Two electrical cabinets ride on the left side of a field vehicle, between two horizontal 50 mm square rails. This part carries them. Datum: the middle of the lower rail's top face; positive to the rear.

- The gap between the rails is 345 mm, give or take the tolerance of a welded frame.
- M8 bolts on the rails' centrelines: upper at -380, -80, 100, 215 and 330 mm; lower at -380, 10, 160 and 310 mm.
- Control cabinet, allow 5 kg: centred at -270 mm and 183 mm up; M5 screws at ±50 mm along and ±115 mm in height.
- Switch cabinet, allow 3 kg: centred at 232 mm and 185 mm up; M5 screws at ±55 mm along and ±62 mm in height.
- Both cabinets face outward and are screwed on from inside. They should add little to the vehicle's width.
- Two a year.

I fold one 3 mm 5052 sheet into a channel, 820 mm long. Its web stands at the rails' inner faces and its 48 mm flanges lie over the lower rail and under the upper one, so the cabinets start inside the frame's depth and stick out less.

The channel is 342 mm high in a 345 mm gap. Shims of about 3 mm, picked at assembly, fill the rest, so a frame that has pulled in welding still takes it. For the same reason the lower flange has round 9 mm holes, which fix the position, and the upper has slots 13 mm long, which give each M8 bolt 2.5 mm either way along the rail.

The cabinets' screws come from inside the cabinets, and loose nuts behind the web would need a second pair of hands. Eight 6.4 mm holes therefore take pressed-in M5 nuts.

The part in CadQuery (millimetres):

```python
"""Panel. Carries both side cabinets, between the rails of the left side frame.

The part's origin is the middle of the web's inner face, 30 mm ahead of the brief's datum and 171 mm above it; x runs to the front, y up, z outward.
The constants give places on the vehicle: y to the rear from the brief's datum, z up from the ground.
"""

import cadquery as cq

SIDES = (-1, 1)
CLEAR = {3: 3.4, 4: 4.5, 5: 5.5, 6: 6.6, 8: 9, 10: 11}
CLINCH = {4: (5.4, 7.9), 5: (6.4, 8.7)}  # self-clinching nut: shank, body


def corners(x, y):
    return [(a * x, b * y) for b in SIDES for a in SIDES]


TUBE = 50
FRAME_TOP = 1450
LOW_RAIL_TOP = 1055
HANGER_BOLTS = (100, 215, 330)  # y of the bolts that stand up from the left top rail
BATTERY_BOLTS, PANEL_BOLT = (10, 160, 310), -380
BATTEN_BOLTS = 300
SIDE_BATTEN_Y = -230
SIDE_DECK_BOLTS = [SIDE_BATTEN_Y + s * BATTEN_BOLTS / 2 for s in SIDES]
CONTROL_MOUNTS = corners(50, 115)
CONTROL_AT = (-270, 1238)  # y, z of its middle
SWITCH_MOUNTS = corners(62, 55)  # the switch case lies on its side: its x points up
SWITCH_AT = (232, 1240)
PANEL_T, PANEL_R, PANEL_FROM, PANEL_TO, PANEL_FLANGE = 3, 3, -440, 380, 48
PANEL_SHIM, PANEL_SLOT = (35, 35, 3), 13  # shims, picked to suit, and slots in the top flange take up the welded frame's tolerance
PANEL_H = FRAME_TOP - TUBE - PANEL_SHIM[2] - LOW_RAIL_TOP  # its height
PANEL_HANGS = (*SIDE_DECK_BOLTS, *HANGER_BOLTS)
PANEL_Y, PANEL_Z = (PANEL_FROM + PANEL_TO) / 2, LOW_RAIL_TOP + PANEL_H / 2

length = PANEL_TO - PANEL_FROM

# web and two flanges, with bends between them
inside = (
    cq.Workplane("XY", origin=(0, 0, PANEL_T))
    .box(length, PANEL_H - 2 * PANEL_T, PANEL_FLANGE - PANEL_T, centered=(True, True, False))
    .edges("|X and <Z")
    .fillet(PANEL_R)
)
panel = (
    cq.Workplane("XY")
    .box(length, PANEL_H, PANEL_FLANGE, centered=(True, True, False))
    .edges("|X and <Z")
    .fillet(PANEL_R + PANEL_T)
    .cut(inside)
)

# bolt holes in the bottom flange
bolts = (
    cq.Workplane("XZ", origin=(0, -PANEL_H / 2, 0))
    .pushPoints([(PANEL_Y - y, TUBE / 2) for y in (PANEL_BOLT, *BATTERY_BOLTS)])
    .circle(CLEAR[8] / 2)
    .extrude(-PANEL_T)
)

# slots in the top flange
slots = (
    cq.Workplane("XZ", origin=(0, PANEL_H / 2, 0))
    .pushPoints([(PANEL_Y - y, TUBE / 2) for y in PANEL_HANGS])
    .slot2D(PANEL_SLOT, CLEAR[8])
    .extrude(PANEL_T)
)

# clinch nuts for both cabinets
nuts = [(PANEL_Y - CONTROL_AT[0] + x, CONTROL_AT[1] - PANEL_Z + y) for x, y in CONTROL_MOUNTS]
nuts += [(PANEL_Y - SWITCH_AT[0] - y, SWITCH_AT[1] - PANEL_Z + x) for x, y in SWITCH_MOUNTS]
nut_holes = cq.Workplane("XY").pushPoints(nuts).circle(CLINCH[5][0] / 2).extrude(PANEL_T)

result = panel.cut(bolts).cut(slots).cut(nut_holes)
```
